In a hand tube bender, the wheel and the shoe that presses tube round it turn on parallel axes 70 mm apart, and this piece joins them. Both run on its front face, on shoulder screws with 3/8-16 threads 15.9 mm long, which must tighten on their 12.63 mm shoulders there; they pull apart with up to 5.5 kN in a plane 9.5 mm in front of that face. An 8 mm pin on the shoe, 17 mm from the outer axis towards the wheel and 15 mm to one side of the line of centres, must land on its flank with up to 5.8 kN, a fixed foot lies 12.5 mm below the wheel's axis and a fixed bar crosses at least 30 mm behind the face; 3,000 a year are wanted, for tools kept in damp vans.

Everything here can be had from a plain flat bar. The pin's centre is 15 mm off the line and its radius 4, so a flank at 11 mm meets it: the bar is 22 mm wide. At 16 mm thick it takes the screws' whole thread without letting them stick out behind.

The pull acts 17.5 mm in front of the bar's middle, so bending matters more than tension. Across a tapped hole, 5.5 kN gives 5,500 x 17.5/532 = 181 MPa, plus 28 in tension. I use 42CrMo4 bar that comes quenched and tempered, so nothing moves after drilling.

It is sawn to length, drilled, tapped and blackened. The ends are milled round at 11 mm radius: a square corner would stand 15.6 mm from the axis and strike the foot. The edges have 0.5 mm chamfers. No hole crosses the bar from flank to flank: the pin lands with 5.8 kN 17 mm from the outer axis, and a hole there would take away the steel that it lands on.

The part in CadQuery (millimetres):

```python
"""Link."""

import cadquery as cq

INCH = 25.4
PIVOT = dict(thread=INCH * 3 / 8)
LINK_L, LINK_W, LINK_T, LINK_CHAMFER = 70, 22, 16, 0.5

link = (
    cq.Workplane("XY")
    .pushPoints([(LINK_L / 2, 0)])
    .slot2D(LINK_L + LINK_W, LINK_W)
    .extrude(-LINK_T)
    .faces("|Z")
    .edges()
    .chamfer(LINK_CHAMFER)
    .pushPoints([(0, 0), (LINK_L, 0)])
    .hole(PIVOT["thread"])
)

result = link
```
